Tie the two sides of a robot's weapon arm together, partway between its pivot and its spinning disc.

Position with the arm folded: x from the middle, y back, z up.
- Each side is a pair of plates, from x 18 to 26.24. Their upper edge is at z 65. M3 × 12 screws come through from outside at y 145 and 154.5, z 59.5, and reach 3.8 mm past the inner plate.
- The disc turns about y 203, z 56, at x 0. It is 3 mm thick, and its tooth sweeps a radius of 48 at 16,000 rpm. Keep at least 4 mm from it.
- A cover lies below, up to z 46.
- The frame's rails stand on both sides of the arm, from x 28 outward, and rise past your part. The arm swings up between them.

If one side of the arm takes the whole swing, 2.5 N m crosses over from the other. At 93 mm from the pivot that is 27 N through your part. Blows on the disc also rack the arm sideways. It is needed twice a year, as light as you can make it.

At 27 N strength is no problem; the part needs width, to keep the sides square, and room for the tooth. PETG printed with five perimeters and 60 % fill does it.

A block 36 wide fits between the inner plates, from y 140.5 to 159 and z 54.5 to 67.5. Each side has two holes 4 across and 6 deep for melted-in M3 inserts. Two screws a side, 9.5 apart, stop the block from turning.

The tooth comes forward to y 155, inside the block. So a notch 15 wide is cut from the back to y 150, which leaves 5 mm in front of the tooth and 6 beside it. In front of the notch, a pocket from below takes out mass.

The top spreads into a plate 54.5 wide that covers the edges of all four arm plates, 0.2 above them. It ends 0.76 short of the rail on each side. That makes the top the largest flat face, so I print the part upside down on it, and the overhanging edges need no supports.

CAD program (FreeCAD, mm):

```python
"""Bridge."""

import FreeCAD as App
import Part
from FreeCAD import Vector

FIT = 0.2
ARM_IN, ARM_T, ARM_GAP = 18, 1.52, 5.2
ARM_OUT = ARM_IN + 2 * ARM_T + ARM_GAP
ARM_NECK_Z = 65
BRIDGE_Y, BRIDGE_Z, BRIDGE_NOTCH, BRIDGE_SCREWS = (140.5, 159), (54.5, 67.5), (15, 150), [(145, 59.5), (154.5, 59.5)]
SIDES = (1, -1)


def oblong(x, y, z, radius=0):
    """A block between two limits on each axis, its upright edges rounded."""
    box = Part.makeBox(x[1] - x[0], y[1] - y[0], z[1] - z[0], Vector(x[0], y[0], z[0]))
    if radius:
        upright = [e for e in box.Edges if abs(e.Vertexes[0].Z - e.Vertexes[1].Z) > 0.01]
        box = box.makeFillet(radius, upright)
    return box


top = oblong((-ARM_OUT - 1, ARM_OUT + 1), BRIDGE_Y, (ARM_NECK_Z + FIT, BRIDGE_Z[1]))
body = oblong((-ARM_IN, ARM_IN), BRIDGE_Y, BRIDGE_Z)
bridge = top.fuse(body).removeSplitter()

notch = oblong((-BRIDGE_NOTCH[0] / 2, BRIDGE_NOTCH[0] / 2), (BRIDGE_NOTCH[1], BRIDGE_Y[1] + 5), (0, BRIDGE_Z[1] + 1), 1)
bridge = bridge.cut(notch).removeSplitter()  # the tooth passes here

solid = bridge.Solids[0]
bridge = solid.makeChamfer(0.5, [e for e in solid.Edges if e.CenterOfMass.z > BRIDGE_Z[1] - 0.01])

pocket = oblong((8 - ARM_IN, ARM_IN - 8), (BRIDGE_Y[0] + 2, BRIDGE_NOTCH[1] - 2), (0, BRIDGE_Z[1] - 2.5), 1)
holes = [
    Part.makeCylinder(4 / 2, 6, Vector(s * ARM_IN, y, z), Vector(-s, 0, 0))
    for s in SIDES
    for y, z in BRIDGE_SCREWS
]
result = bridge.cut([pocket] + holes).removeSplitter()
Part.show(result)
```
